A conductor is wanted between a horizontal main bus and an upright riser of the same phase, in low-voltage switchgear. It carries 3200 A in still air, and must survive a fault of 85 kA.

Datum: the bus's front face is y = 0, with y rearward; x runs from the phase's centre line; z from the bus's mid-height.

- The bus is 150 mm high. Four M12 bolts pass through it at x = −85 and −25, z = ±40. This joint is made on assembly.
- A steel nut plate, 96 x 116 mm, centred at x = −55, clamps the joint from the front and needs a flat seat.
- The riser's left face lies at x = 50, from y = −310 to −210. This joint is made on the bench and stays closed.
- 1200 are needed each year.

Two faces at right angles, 210 mm apart, have to be joined, so one bent bar does it with no joint of its own. Flat copper of 150 x 15 mm matches the height of the bus and carries 3200/2250 = 1.4 A/mm². Across two bolt holes it is still 3200/1845 = 1.7 A/mm².

The bar is bent once with a 24 mm inside radius, 1.6 times its thickness. The flat on the bus then runs from x = −115 to 11, and the nut plate ends at −7, so it never bears on the bend.

The other leg runs forward to y = −310, with its outer face at x = 50. It covers the riser's full 100 mm width, which gives a brazed area of 100 x 150 mm.

The four holes are 13.5 mm, to let M12 bolts find the bus holes. Silver plating keeps the bolted face from oxidising as it warms. The connector's strength in a fault is still to be tested.

The part in build123d (millimetres):

```python
"""Riser connector. An angle from the main bus's front face (y = 0) to the side of a riser; x from the pole."""

from math import atan2, cos, degrees, radians, sin
from build123d import *

CLEAR_12 = 13.5
RISER_X = 50
RISER_Y = 790
MAIN_Y = 1100
MAIN_H = 150
MAIN_LAP_X, MAIN_BOLTS = -115, [(x, z) for x in (-85, -25) for z in (-40, 40)]  # x from the pole
CONNECTOR_T = 15
CONNECTOR_BEND_R = 24


def polar(centre, radius, angle):
    return centre[0] + radius * cos(radians(angle)), centre[1] + radius * sin(radians(angle))


def bearing(a, b):
    return degrees(atan2(b[1] - a[1], b[0] - a[0]))


CUT = Mode.SUBTRACT


def front(y=0):
    """Sketch in (x, z); extrudes toward the operator."""
    return Plane.XZ.offset(-y)


def contour(points, mode=Mode.ADD):
    """A closed outline; a third number rounds that corner."""
    corners = [p[:2] for p in points]
    area = sum(a[0] * b[1] - a[1] * b[0] for a, b in zip(corners, corners[1:] + corners[:1]))
    face = Face(Wire.make_polygon(corners if area > 0 else corners[::-1]))
    for u, v, radius in (p for p in points if len(p) == 3):
        face = face.fillet_2d(radius, [face.vertices().sort_by_distance((u, v, 0))[0]])
    add(face, mode=mode)


def folded(points, t, radius=None):
    """The section of sheet of thickness t, bent along this centre line; the inside radius is t unless given."""
    radius = radius or t
    ways = [bearing(a, b) for a, b in zip(points, points[1:])]
    left, right = [], []
    for point, before, after in zip(points, ways[:1] + ways, ways + ways[-1:]):
        turn = (after - before + 180) % 360 - 180
        for edge, hand in ((left, 1), (right, -1)):
            corner = polar(point, t / 2 / cos(radians(turn / 2)), before + turn / 2 + 90 * hand)
            edge.append((*corner, radius if turn * hand > 0 else radius + t) if turn else corner)
    contour(left + right[::-1])


def discs(d, points, mode=Mode.ADD):
    with Locations(*points):
        Circle(d / 2, mode=mode)


def drill(plane, d, points, depth):
    """Holes from this plane, along its normal or (negative depth) against it."""
    with BuildSketch(plane) as pattern:
        discs(d, points)
    extrude(pattern.sketch, amount=depth, mode=CUT)


CONNECTOR_LINE = [(MAIN_LAP_X, -CONNECTOR_T / 2), (RISER_X - CONNECTOR_T / 2, -CONNECTOR_T / 2), (RISER_X - CONNECTOR_T / 2, RISER_Y - MAIN_Y)]

with BuildPart() as part:
    with BuildSketch():
        folded(CONNECTOR_LINE, CONNECTOR_T, CONNECTOR_BEND_R)
    extrude(amount=MAIN_H / 2, both=True)
    drill(front(), CLEAR_12, MAIN_BOLTS, CONNECTOR_T)

result = part.part
```
